- A guard that stands beside a rolling wheel on a lathe's steady rest, to hinder fingers from reaching the wheel from the side. Each wheel has two.
- Datum: the wheel's axle, at the back of the steel arm that carries it.
- The guard's centre is 43.5 mm from the axle. It is welded to a corner of the arm, which is 8 mm thick and will be shaped to suit.
- The tyre is 76 mm across and occupies 11 to 35 mm in front of the datum.
- With three arms closed on the smallest work, the centres of neighbouring guards come within 10.9 mm of each other.
- Nothing may stand out behind the arm, which slides on its back.
- It carries no cutting load, only knocks.
- 3,000 a year.

Plain round rod is enough: it has no edge to catch a hand, and it only needs sawing and tumbling. I choose S355, which welds readily to the arm, and coat both together.

A diameter of 6 mm leaves 2.5 mm to the tyre (43.5 − 38 − 3). Neighbouring guards stay 4.9 mm apart when the arms are closed. A 10 mm rod would leave only 0.5 mm at the tyre and 0.9 between neighbours.

At 36 mm long it starts level with the arm's back and ends 1 mm beyond the tyre's front, so it covers the tyre's whole width. Arm and rod can then stand on one flat table while they are welded, which keeps the sliding face clear.

The model, in OpenSCAD:

```openscad
// Guard pin. The origin is the pin's own centre, not the wheel's axle; z = 0 is the arm's back and z points to the front.

$fn = 96;

pin_d = 6;
pin_l = 36;

cylinder(d = pin_d, h = pin_l);
```
